Guide the piston rod where it leaves the stepper's oil cylinder. Datum: the upper end face of the inner tube, 25 mm bore and 28 mm outside, which your part must centre and hold down. The rod is ground to 9.92 mm. A drawn cover surrounds everything with a 35.2 mm bore. Its inside shoulder, 11 mm above the datum, is flat between 26.2 and 30.4 mm diameter and presses on your part. A spring of 16 mm outside diameter pushes the rod seal's washer upward; it needs a seat 9.35 mm below that washer, whose underside is at 14.85 mm. Oil that creeps up along the rod must run back outside the inner tube and not build up under the seal. The piston comes to about 9 mm below the datum. It runs in oil, up to 80 °C. 100,000 a year.

One part has to centre, clamp, guide and drain, and all of its shapes can be pressed along one axis. That makes it a sintered steel part, with only the bore and the spigot sized afterwards.

The spigot, 25.04 mm across and 5 mm long, presses into the inner tube and stays clear of the piston. A 34.9 mm flange centres the assembly in the cover. Spigot and flange together give the rod 10.5 mm of 10 mm bore, with 0.08 mm of play.

The flange is 5.5 mm thick, which puts its top at the spring's seat. A 30 mm crown rises another 5.5 mm to the cover's shoulder and bears on its flat. The crown's 17 mm bore holds the spring. A 3 mm slot across the crown lets the creeping oil out on two sides, and four notches in the flange's edge lead it down outside the inner tube.

The model, in CadQuery:

```python
"""Rod guide."""

import cadquery as cq

SINTER_PRESS = 0.04
CYL_D = 35
BORE = 25
SPIGOT_L = 5
GUIDE_D, GUIDE_FLANGE, CROWN_H, CROWN_D, CROWN_BORE, DRAIN_W = CYL_D - 0.1, 5.5, 5.5, 30, 17, 3
ROD_D = 10


def end_flange(d, thickness):
    """The flange that centres the inner tube; oil passes its four notches."""
    notches = (
        cq.Workplane("XY")
        .polarArray(d / 2 + DRAIN_W - 1.2, 0, 360, 4)
        .circle(DRAIN_W)
        .extrude(thickness)
    )
    return cq.Workplane("XY").circle(d / 2).extrude(thickness).cut(notches)


crown_plane = cq.Workplane("XY", origin=(0, 0, GUIDE_FLANGE))
crown = (
    crown_plane.circle(CROWN_D / 2)
    .circle(CROWN_BORE / 2)
    .extrude(CROWN_H)
    .cut(crown_plane.rect(DRAIN_W, GUIDE_D).extrude(CROWN_H))
)
spigot = cq.Workplane("XY").circle((BORE + SINTER_PRESS) / 2).extrude(-SPIGOT_L)

result = (
    end_flange(GUIDE_D, GUIDE_FLANGE)
    .union(crown)
    .union(spigot)
    .faces("<Z")
    .workplane(origin=(0, 0, 0))
    .hole(ROD_D)
)
```
